- Connects a long drive shaft in a robot's forearm to the motor behind it.
- Datum: the shaft's end face. The shaft is 20 mm in diameter and has a blind hole of 12 mm, 30 mm deep, on its axis.
- Motor rotor: internal involute spline, module 1, 18 teeth, 20°. It begins 7 mm beyond the datum and ends at 42 mm. Its tooth spaces are 1.47 mm wide on the pitch circle; it measures 15.9 mm across the tips of its teeth and 20.4 mm across their roots.
- When warm, the arm grows 0.6 mm more than the shaft, so the rotor must be free to move along by that much under torque.
- Torque: 26 N m at peak, in both directions, with thousands of reversals a day.
- The motor is pulled off backwards for service. 400 a year.

Sliding under torque calls for hard flanks at the rotor and a firm seat in the shaft. A separate piece allows both: it can be case-hardened without putting the long shaft through the same treatment.

The head is 20 mm across and 40 mm long, with 18 hobbed teeth over its whole length. They engage for 33 mm and end 2 mm short of the rotor's floor, more than the 0.6 mm of growth. At peak torque 26 / 0.009 = 2.9 kN spread over 18 flanks, about 3 MPa, low enough for a joint that creeps to and fro.

The shank is ground to 12.03 mm and 28 mm long. Shrunk into the 12 mm hole, it holds more than twice the peak torque by friction, so it needs no key in a thin wall. The material is 16MnCr5, turned, hobbed, hardened and then ground on the shank.

The part in CadQuery (millimetres):

```python
"""Spline stub."""

import math
import cadquery as cq

SNUG = 0.01
SPLINE_STUB = (-28, (12 + 3 * SNUG, 0), (20, 40))  # shrunk into the inner shaft; free to slide in the A6 rotor, as the warm arm grows 0.6 more than the shaft
A6_SPLINE = (1, 18)
BACKLASH = 0.12  # the teeth are so much thinner than half the pitch: 1.45, which leaves 0.02 of play in the rotor's spaces


def polar(r, angle):
    return r * math.cos(math.radians(angle)), r * math.sin(math.radians(angle))


def stepped(steps, edge=0.5):
    """A turned body of two steps, the second one wider, with every outer edge chamfered."""
    start, (d1, shoulder), (d2, end) = steps
    r1, r2 = d1 / 2, d2 / 2
    return (
        cq.Workplane("XZ")
        .polyline([
            (0, start), (r1 - edge, start), (r1, start + edge), (r1, shoulder),
            (r2 - edge, shoulder), (r2, shoulder + edge), (r2, end - edge), (r2 - edge, end), (0, end),
        ])
        .close()
        .revolve(360, (0, 0, 0), (0, 1, 0))
    )


def tooth_gaps(module, teeth, start, end, backlash=BACKLASH):
    """The room around an involute spur gear of 20 degrees, with a tooth on +x."""
    pitch = module * teeth / 2
    base, root, tip = pitch * math.cos(math.radians(20)), pitch - 1.25 * module, pitch + module

    def roll(r):
        angle = math.acos(min(base / r, 1))
        return math.degrees(math.tan(angle) - angle)

    half = 90 / teeth - math.degrees(backlash / 2 / pitch) + roll(pitch)
    gaps = cq.Workplane("XY", origin=(0, 0, start)).circle(tip + 0.5)
    for k in range(teeth):
        mid = 360 * k / teeth
        up, down = (
            [polar(r, mid + way * (half - roll(r))) for r in (root, base, (base + tip) / 2, tip)]
            for way in (-1, 1)
        )
        gaps = gaps.moveTo(*up[0]) if k == 0 else gaps.lineTo(*up[0])
        gaps = (
            gaps.lineTo(*up[1])
            .threePointArc(up[2], up[3])
            .lineTo(*down[3])
            .threePointArc(down[2], down[1])
            .lineTo(*down[0])
        )
    return gaps.close().extrude(end - start)


result = stepped(SPLINE_STUB).cut(tooth_gaps(*A6_SPLINE, 0, SPLINE_STUB[-1][1]))
```
